Two columns of 350 mm square tube stand 1,600 mm apart, centre to centre. This piece lies across their heads and carries a heavy beam that hangs from its middle by a plate 880 mm long. Measured from the middle, the plates over the columns reach from 510 to 1,015 mm on each side. The beam pulls down with up to 53 kN, shocks included, and tips with up to 30 kNm about its own length. It carries a robot, so the middle should sink less than 0.2 mm. A crane must be able to sling the bare piece and set it down more than 4 m up. Indoors; 60 a year.

Stiffness rules here. The columns are 350 mm tube, so I use the same section with 12 mm walls. Its second moment is 2.98 × 10⁸ mm⁴, and 53 kN at midspan bends it by 0.07 mm. The tube is short for its height, so shear in the side walls adds 0.03 mm; the middle sinks 0.10 mm, half of what is allowed. Bending from pull and tipping together is about 36 kNm, or 21 N/mm², far below what S355 bears. A closed tube also resists twist when the beam is pushed lengthways.

The length is 1,970 mm: 1,600 between centres, 350 for the columns, and 10 mm over at each end.

Four 45 mm holes take a lifting bar, two in each side wall, 505 mm from the middle. They sit at half height, where bending stress is nil, and outside the hanging plate. The piece is sawn and drilled, with no other machining.

The model, in CadQuery:

```python
"""Crosspiece, drawn standing on one end: z runs along it from 0, its middle is at z = 985, the side walls face x, and y is vertical once it lies in place."""

import cadquery as cq

TUBE, TUBE_CORNER = 350, 24
TUBE_WALL = 12
CROSS_L = 1970
LIFT_HOLE = 45
CROSS_HOLES_Y = 505

bore = (
    cq.Workplane("XY")
    .rect(TUBE - 2 * TUBE_WALL, TUBE - 2 * TUBE_WALL)
    .extrude(CROSS_L)
    .edges("|Z")
    .fillet(TUBE_CORNER - TUBE_WALL)
)

cross_holes = (
    cq.Workplane("YZ")
    .pushPoints([(0, CROSS_L / 2 + y) for y in (-CROSS_HOLES_Y, CROSS_HOLES_Y)])
    .circle(LIFT_HOLE / 2)
    .extrude(TUBE, both=True)
)

result = (
    cq.Workplane("XY")
    .rect(TUBE, TUBE)
    .extrude(CROSS_L)
    .edges("|Z")
    .fillet(TUBE_CORNER)
    .cut(bore)
    .cut(cross_holes)
)
```
